- Turns the drive through a right angle, onto the slow shaft of a bubble wiper.
- Datum: where the driving pinion's axis crosses the wiper shaft's axis; distances run along the wiper shaft.
- Pinion: 12 straight teeth, module 0.5. They span 5.4 to 7.9 mm from the wiper shaft's axis. Reduction 2:1.
- Shaft: 2 mm steel, knurled, its end at 3.4 mm.
- Case: a pad at 2.32 mm and a wall with the shaft's bearing at 8.88 mm. The part holds the shaft endwise between them.
- Radius over all: at most 7.5 mm, under a larger gear.
- Torque: 3 mN m at 67 rpm; a clutch further on slips at about 20 mN m.
- Assembled without gauges; 100,000 needed yearly.

Twenty-four face teeth give the 2:1. They lie from 5.8 to 7 mm radius at their roots, inside the pinion's span, on a 1.3 mm disc of 7.1 mm radius. A face gear lets the pinion stay a plain spur gear, and its own teeth leave the mould in a straight pull.

At the clutch's 20 mN m a tooth takes about 20 / 6.4 = 3.1 N. It is 1.05 mm high, 1 mm thick at the root and 1.2 mm long, so the root sees 3.1 x 1.05 / 0.2 = 16 MPa. Acetal has ample reserve.

The hub runs toward the bearing wall and the nose toward the pad, with about 0.12 mm of play at each end. That makes this part the shaft's thrust bearing both ways. The bore is blind, 1.94 mm for a press on the knurl and 5.35 mm long, and its floor stops on the shaft's end.

The part in CadQuery (millimetres):

```python
"""Crown gear. Along the wiper shaft, with its teeth toward the driving pinion; a gap lies on +y."""

import math
import cadquery as cq

END_PLAY = 0.15
MODULE = 0.5
CROWN_PINION_TEETH = 12
CROWN_TEETH = 24
SHAFT_D = 2
GEAR_ROOM = [(-29.8, -18.5), (-19.5, -18.5), (-17.5, -24.6), (12.6, -24.6), (12.6, 8.9), (-22.5, 8.9), (-29.8, 1.6)]
PRESS = 0.06
LEAD_IN = 0.4
WIPER_SHAFT = (3.4, 34.6)
CROWN_PAD = 2.28


def turned(profile):
    """A profile of (radius, z) points turned about z."""
    return cq.Workplane("XZ").polyline(profile).close().revolve(360, (0, 0, 0), (0, 1, 0))


def press_bore(z0, z1, tight=PRESS):
    """A blind bore that is pressed on a 2 mm shaft, with its lead-in at z0."""
    return turned([(0, z0), (SHAFT_D / 2 + 0.25, z0), ((SHAFT_D - tight) / 2, z0 + math.copysign(LEAD_IN, z1 - z0)), ((SHAFT_D - tight) / 2, z1), (0, z1)])


CROWN_ROOT = MODULE * (CROWN_PINION_TEETH / 2 + 1.25)
CROWN_NOSE, CROWN_BACK = CROWN_PAD + END_PLAY, CROWN_ROOT + 1.3

pitch, thrust = MODULE * CROWN_TEETH / 2, GEAR_ROOM[4][1] - END_PLAY  # the mesh pushes its hub against the case; its nose takes a push the other way
height = 2.1 * MODULE
inset = height * math.tan(math.radians(20))
tooth = cq.Workplane(cq.Plane((pitch + 0.4, 0, CROWN_ROOT), (1, 0, 0), (0, 1, 0))).wedge(
    1.2, height, 1, inset, inset, 1.2 - inset, 1 - inset, centered=(True, False, True)
)

crown = turned([(0, CROWN_NOSE), (1.8, CROWN_NOSE), (2, CROWN_ROOT), (pitch + 1.1, CROWN_ROOT), (pitch + 1.1, CROWN_BACK), (2.3, CROWN_BACK), (2.2, thrust), (0, thrust)])
for k in range(CROWN_TEETH):
    crown = crown.union(tooth.rotate((0, 0, 0), (0, 0, 1), (k + 0.5) * 360 / CROWN_TEETH))
crown = crown.cut(press_bore(thrust, WIPER_SHAFT[0]))

result = crown
```
